- Foot for the uprights of two frames that stand on a robot's deck: a tower with 40 mm square posts and a crate store with 30 mm square legs. The same foot must serve both.
- Datum: the middle line of the deck rail below, a 40 mm square tube; x points outward.
- Tower posts are centred at x = 20, store legs at x = 0.
- Two M8 bolts go down through the rail at x = 0, 84 mm apart along it. Their washers are 21 mm across.
- Cladding is screwed to the tower posts' outer faces, at x = 40, and reaches down past the foot. Nothing may stand out beyond those faces.
- The frames are welded, so their feet can be 2 mm out of place in any direction.
- A foot passes on up to 1,200 N, up or down, when the arm that slides on the tower stops hard.
- 480 a year, in humid air.

The uprights stand at different distances from the rail, so the plate is lopsided: 60 mm wide, from x = -20 to x = 40. A tower post ends flush with its outer edge, just inside the cladding, and a store leg stands over the rail. That leaves no room for a weld bead on the tower post's outer face, where it would push the cladding out. So the plate is set flush with that face and welded along the post's other three sides, which gives 120 mm of weld for 1,200 N; the open seam is sealed flush after coating. One plate then covers all eight feet.

It is cut by laser from 6 mm S235, which welds to the posts. Half of 1,200 N, 22 mm from the post, gives 37 MPa; the post's offset adds to that. At 120 mm long it leaves 18 mm from each bolt's centre to the end. Between a 40 mm post and a washer there are 42 - 20 - 10.5 = 11.5 mm, enough for the weld and for the washer to shift.

The bolt holes are 13 mm for an M8 bolt, which gives 2.5 mm each way and takes up the welded frame's scatter. The thick washer bridges the gap. The plate is coated together with its frame.

CAD program (CadQuery, mm):

```python
"""Foot plate."""

import cadquery as cq

TUBE = 40
FOOT_HOLE = 13
FOOT_T, FOOT_W, FOOT_L, FOOT_BOLTS = 6, 60, 120, 84
BOTH = (-1, 1)

result = (
    cq.Workplane("XY")
    .center(FOOT_W / 2 - TUBE / 2, 0)
    .rect(FOOT_W, FOOT_L)
    .extrude(FOOT_T)
    .edges("|Z")
    .fillet(5)
    .cut(
        cq.Workplane("XY")
        .pushPoints([(0, s * FOOT_BOLTS / 2) for s in BOTH])
        .circle(FOOT_HOLE / 2)
        .extrude(FOOT_T)
    )
)
```
